One piston works two clutches in a spinning drum: 12.4 bar behind it draws a pressure plate forward with 16.4 kN, and 17.9 bar in front drives it rearward with 22.5 kN, each less about 1.8 kN of spring force. From the steel hub's front face, it slides in the hub's 147 mm cylinder (4 to 17.5 mm), on an aluminium retainer's 74.9 mm boss (17 to 27 mm) and on its 149.8 mm land (34 to 46 mm), which carries its own seal at 36 mm. It travels up to 3.5 mm forward and 3.2 mm rearward. A 134 mm disc spring, 1.5 mm thick, centres it from in front. The plate lies at 84 to 91.5 mm, is 154.9 mm across and has four 13 mm lugs; a 157.2 mm waved ring, 2.2 mm high, goes in front of it. The retainer is 154 mm across ahead of the plate. Oil reaches 130 °C, and at 6,500 rpm the pushes of the two vented chambers must nearly cancel. Yearly need: 300,000.

I die-cast it in A380 for low weight and turn the seal faces and grooves. A 6.5 mm web takes the pressure. In front of it a nose runs in the hub with 0.15 mm a side, because aluminium outgrows steel by nearly 0.1 mm when hot. Behind it a 150 mm skirt runs on the retainer's land, and a sleeve of 155.2 mm bore and 3.4 mm wall reaches past the plate.

Two grooves in the sleeve hold the waved ring and a flat ring, with the plate between them. The flat ring's groove is 0.8 mm deep, and 14.6 kN over its roughly 409 mm of edge presses it with 45 MPa. Four 13.5 mm notches, milled into the cast rim, take the plate's lugs, so that piston and plate turn together; a rounded scallop in each lets a pick reach the waved ring. A groove in the nose's bore takes the ring that holds the disc spring.

A 0.7 mm orifice through the web keeps both chambers full, so their centrifugal pressures balance.

The part in FreeCAD (millimetres):

```python
"""Outer piston."""

import FreeCAD as App
import Part
from FreeCAD import Vector
from math import radians, sin, tan

DRUM_R = 81
FIT = 0.04
NOSE_FIT = 0.15
EDGE = 0.5
OD_TRAVEL = 3.5
PRESSURE_Z = 84
PRESSURE_T = 7.5
NOTCHES, NOTCH_W, NOTCH_Z, SCALLOP_R, SCALLOP_Z = 4, 13.5, 83.3, 3, 84.5
CYLINDER_R = 73.5
CYLINDER_Z = 4
GLAND_W = 2.8
GLAND_DEPTH = 1.75
NOSE_SEAL = 12.6
EYE_SEAL = 22
PISTON_Z, CONE_Z, BAND_R, BAND, SLEEVE_Z, SLEEVE_END = CYLINDER_Z + OD_TRAVEL, 21.8, 79.5, (27.5, 30), 31.5, 95.5
SLEEVE_R, OD_R, CUP_R, EYE_R, PISTON_WEB, STEP_Z = 77.6, 75, 67.5, 37.5, (20, 26.5), 42
BLEED_D, BLEED_L, BLEED_BORE, BLEED_R = 0.7, 2, 2, 62  # this orifice keeps both chambers equally full, so that their centrifugal pressures cancel
SPRING_R, SPRING_T, SPRING_Z, SPRING_SLOPE = 67, 1.5, 10.5, tan(radians(7))


def spring_front(r):
    return SPRING_Z + (SPRING_R - r) * SPRING_SLOPE


EYE_Z = round(spring_front(EYE_R + 1) + SPRING_T, 2)
FINGER_R = 74.7
RING_PLAY = 0.1
SPRING_RING = (CUP_R + 1.5, -4, 1.5, SPRING_Z - 1.5)
WAVE_RING = (78.6, -2.3, 2.2, PRESSURE_Z - 2.2)  # 1.5 thick, drawn flat over its waves
PRESSURE_RING = (78.4, -2.3, 1.5, PRESSURE_Z + PRESSURE_T)


def section(*points):
    """A half section for a revolve, from corners (r, z) or (r, z, fillet radius). The last corner is sharp."""
    corners = [Vector(point[0], 0, point[1]) for point in points]
    edges = []
    position = corners[-1]
    for i, point in enumerate(points):
        corner = corners[i]
        if len(point) == 3:
            radius = point[2]
            back = (corners[i - 1] - corner).normalize()
            ahead = (corners[i + 1] - corner).normalize()
            half = back.getAngle(ahead) / 2
            start = corner + back * (radius / tan(half))
            middle = corner + (back + ahead).normalize() * (radius / sin(half) - radius)
            end = corner + ahead * (radius / tan(half))
            edges.append(Part.LineSegment(position, start).toShape())
            edges.append(Part.Arc(start, middle, end).toShape())
            position = end
        else:
            edges.append(Part.LineSegment(position, corner).toShape())
            position = corner
    return Part.Face(Part.Wire(edges))


def band(r0, r1, z0, z1):
    return section((r0, z0), (r1, z0), (r1, z1), (r0, z1))


def gland(r, z, side):
    """An O-ring groove in a face of radius r: (floor, mouth, from, to). side is -1 on a shaft, 1 in a bore."""
    return r + side * GLAND_DEPTH, r - side, z - GLAND_W / 2, z + GLAND_W / 2


def seat(ring, side=1, play=RING_PLAY):
    """A snap ring's groove; its play lies on the side that carries no load."""
    r, width, t, z = ring
    return r, r + width, z - play * (side > 0), z + t + play * (side < 0)


PISTON_OUTSIDE = [(CYLINDER_R - 0.7, PISTON_Z), (CYLINDER_R - NOSE_FIT, PISTON_Z + 1.2), (CYLINDER_R - NOSE_FIT, CONE_Z), (BAND_R, BAND[0]),
                  (BAND_R, BAND[1]), (DRUM_R, SLEEVE_Z), (DRUM_R, SLEEVE_END - EDGE), (DRUM_R - EDGE, SLEEVE_END)]
PISTON_INSIDE = [(SLEEVE_R + 0.3, SLEEVE_END), (SLEEVE_R, SLEEVE_END - 0.3), (SLEEVE_R, STEP_Z + 2.5), (OD_R + 0.8, STEP_Z + 1.5), (OD_R, STEP_Z),
                 (OD_R, PISTON_WEB[1] + 2, 2.5), (CUP_R - 1.5, PISTON_WEB[1]), (EYE_R + 2.5, PISTON_WEB[1]), (EYE_R, PISTON_WEB[1] - 2.5), (EYE_R, EYE_Z + 1)]
PISTON_FRONT = [(EYE_R + 1, EYE_Z), (EYE_R + 3.5, EYE_Z), (EYE_R + 6.5, PISTON_WEB[0], 2), (CUP_R - 0.9, PISTON_WEB[0], 3),
                (CUP_R - 0.8, PISTON_WEB[0] - 3.3), (CUP_R, PISTON_WEB[0] - 4.1), (CUP_R, PISTON_Z)]
PISTON_GROOVES = [gland(CYLINDER_R, NOSE_SEAL, -1), seat(SPRING_RING, -1), gland(EYE_R - FIT, EYE_SEAL, 1), seat(WAVE_RING, -1), seat(PRESSURE_RING)]
BLEED_STEP = PISTON_WEB[1] - BLEED_L
BLEED = [(0, PISTON_WEB[0]), (BLEED_BORE / 2, PISTON_WEB[0]), (BLEED_BORE / 2, BLEED_STEP - 0.3 * (BLEED_BORE - BLEED_D)), (BLEED_D / 2, BLEED_STEP),
         (BLEED_D / 2, PISTON_WEB[1]), (0, PISTON_WEB[1])]

ORIGIN, AXIS = Vector(0, 0, 0), Vector(0, 0, 1)

piston = section(*PISTON_OUTSIDE, *PISTON_INSIDE, *PISTON_FRONT).revolve(ORIGIN, AXIS, 360)
for groove in PISTON_GROOVES:
    piston = piston.cut(band(*groove).revolve(ORIGIN, AXIS, 360))

notch = Part.makeBox(10, NOTCH_W, SLEEVE_END - NOTCH_Z, Vector(FINGER_R, -NOTCH_W / 2, NOTCH_Z))
scallop = Part.makeCylinder(SCALLOP_R, 10, Vector(FINGER_R, 0, SCALLOP_Z), Vector(1, 0, 0))  # lets a pick reach the waved ring
notch = notch.fuse(scallop)
for i in range(NOTCHES):
    piston = piston.cut(notch.rotated(ORIGIN, AXIS, 360 / NOTCHES * i))

bleed = section(*BLEED).revolve(ORIGIN, AXIS, 360).translated(Vector(BLEED_R, 0, 0))
piston = piston.cut(bleed)

result = piston
Part.show(result)
```
